Job: join the push handle of a floor scrubber to its two steel uprights. One piece per side, 600 a year; the left one should be the right one turned half round.

Right side, from the floor under the drive axle (x right, y forward, z up): the upright is a 40 × 20 tube at x=145 to 185. Its rear face is at y=−129 and its top at z=920. The handle's stem, 14 across with an M8 thread in its end, arrives from behind at x=172, z=936. Its screw is driven from the front.

Each side takes 250 N down, acting at y=−245, and 200 N forward. The part also holds a brake lever unit on its front, with M4 screws at x=118, z=887 and 937. On the left machine side a sounder uses the same two places on the rear. The cover curves in at about x=190. Indoors, damp.

A flat plate does it: 6 mm S235, 85 × 76, laser cut, tapped, welded to the upright's rear face over 46 mm of height, then powder coated.

It stands 30 above the tube. The 9 mm hole at z=936 therefore lies clear of the tube's end, and the M8 screw's head can be reached from the front. Inside the tube it could not.

That makes the plate a short cantilever. 250 N acts 113 behind its middle, giving 28 N·m. Over the tube's 40 mm width, 40 × 6²/6 = 240 mm³ gives 118 MPa. At 4 mm it would be over 260, past the steel's 235.

Toward the middle of the machine the plate runs on to x=100, as a wing for the lever unit or the sounder. The M4 threads have the full 6 mm, so no nuts are needed. The top outer corner is rounded at 12, where the cover curves in.

CAD program (build123d, mm):

```python
"""Handle bracket, right side, drawn flat: x as in the machine, y is the height above the floor, z runs rearward from the upright's rear face."""

import math
from build123d import *

CUT = Mode.SUBTRACT
SIDES = (1, -1)  # right, left
CLEAR = {3: 3.4, 4: 4.5, 5: 5.5, 6: 6.6, 8: 9}  # ISO 273 clearance holes
FOOT_Z = 215
BAR_RADIUS = 380
BAR_TILT = 14
BAR_APEX = (0, -245, 946)
POST_X = 172
PLATE = 4  # chassis steel
UNDER_Z = FOOT_Z - PLATE


def rod(d, z0, z1, at=((0, 0),), mode=Mode.ADD):
    """A round boss or hole along z at each point or place."""
    with Locations(*at), Locations((0, 0, (z0 + z1) / 2)):
        Cylinder(d / 2, abs(z1 - z0), mode=mode)


def profile(corners):
    """A flat face through corners (u, v) or (u, v, radius)."""
    if sum(a[0] * b[1] - a[1] * b[0] for a, b in zip(corners, corners[1:] + corners[:1])) < 0:
        corners = corners[::-1]
    with BuildSketch() as outline:
        Polygon(*[c[:2] for c in corners], align=None)
        for u, v, radius in (c for c in corners if len(c) == 3):
            fillet(outline.vertices().sort_by_distance((u, v, 0))[0], radius)
    return outline.sketch


def facing(at, way, x_dir=None):
    """A place whose z axis points that way."""
    return Plane(origin=at, x_dir=x_dir or ((0, 1, 0) if way[0] else (1, 0, 0)), z_dir=way).location


BAR_PLACE = Pos(*BAR_APEX) * Rot(-BAR_TILT, 0, 0) * Pos(0, BAR_RADIUS, 0)  # the centre of its arc
BRACKET_Y = -135  # the face that the bar is bolted to


def bar_spot(angle):
    """A place on the bar's centre line, z along the tube."""
    return BAR_PLACE * Rot(0, 0, angle) * Pos(0, -BAR_RADIUS, 0) * Rot(0, 90, 0)


STEM_SPOT = bar_spot(math.degrees(math.asin(POST_X / BAR_RADIUS)))
STEM_AT = STEM_SPOT.position
WALL_X = 222
WALL_SHEET = 2
SHELF_Z = 430
UPRIGHT = (40, 20, 2)
BRACKET_PLATE, BRACKET_X, BRACKET_Z = 6, (100, 185), (874, 950)
UPRIGHT_Y = (BRACKET_Y + BRACKET_PLATE, BRACKET_Y + BRACKET_PLATE + UPRIGHT[1])
DROP_X, DROP_Y = 155, -144  # drop sensors, not on this part
UNIT_FOOT = 3


def on_top(points, z):
    return [Pos(x, y, z) for x, y in points]


INNER_X, UNITS_Y, BRACKET_UNIT_X, BRACKET_UNIT_Z = WALL_X - WALL_SHEET, 255, 118, 912
UNITS = {"driver": (Pos(85, 245, SHELF_Z) * Rot(180, 0, 0), (110, 74, 55)),
         "computer": (Pos(-80, 245, SHELF_Z) * Rot(180, 0, 0), (140, 90, 42)),
         "contactor": (Pos(85, 305, FOOT_Z), (50, 46, 55)),
         "second contactor": (Pos(-60, 305, FOOT_Z), (50, 46, 55)),
         "precharge": (Pos(-145, 300, FOOT_Z), (50, 22, 16)),
         "breaker": (facing((INNER_X, UNITS_Y, 310), (-1, 0, 0)), (60, 36, 55)),
         "fuses": (facing((INNER_X, UNITS_Y, 354), (-1, 0, 0)), (70, 44, 24)),
         "isolator": (facing((INNER_X, UNITS_Y, 399), (-1, 0, 0)), (70, 38, 24)),
         "scanner": (Pos(0, 425, FOOT_Z), (60, 60, 26)),
         "right drop": (Pos(DROP_X, DROP_Y, UNDER_Z) * Rot(180, 0, 0), (32, 20, 24)),
         "left drop": (Pos(-DROP_X, DROP_Y, UNDER_Z) * Rot(180, 0, 0), (32, 20, 24)),
         "pump": (Pos(114, -72, FOOT_Z), (124, 60, 10)),
         "valve": (Pos(112, -36, UNDER_Z) * Rot(180, 0, 0), (40, 36, 42)),
         "converter": (facing((-INNER_X, UNITS_Y, 380), (1, 0, 0)), (90, 70, 32)),
         "relay": (facing((-INNER_X, UNITS_Y, 305), (1, 0, 0)), (90, 45, 60)),
         "release": (facing((BRACKET_UNIT_X, UPRIGHT_Y[0], BRACKET_UNIT_Z), (0, 1, 0), (0, 0, 1)), (36, 30, 20)),
         "sounder": (facing((-BRACKET_UNIT_X, BRACKET_Y, BRACKET_UNIT_Z), (0, -1, 0), (0, 0, 1)), (36, 28, 20))}


def unit_holes(name):
    return [(s * (UNITS[name][1][0] / 2 + 7), 0) for s in SIDES]


def unit_screws(*names):
    return [UNITS[name][0] * place for name in names for place in on_top(unit_holes(name), UNIT_FOOT)]


(inner, outer), (low, top) = BRACKET_X, BRACKET_Z
with BuildPart() as bracket:
    extrude(profile([(inner, low, 6), (outer, low, 6), (outer, top, 12), (inner, top, 6)]), BRACKET_PLATE)
    rod(CLEAR[8], 0, BRACKET_PLATE, [(POST_X, STEM_AT.Z)], CUT)
    rod(4, 0, BRACKET_PLATE, [(p.position.X, p.position.Z) for p in unit_screws("release")], CUT)

result = bracket.part
```
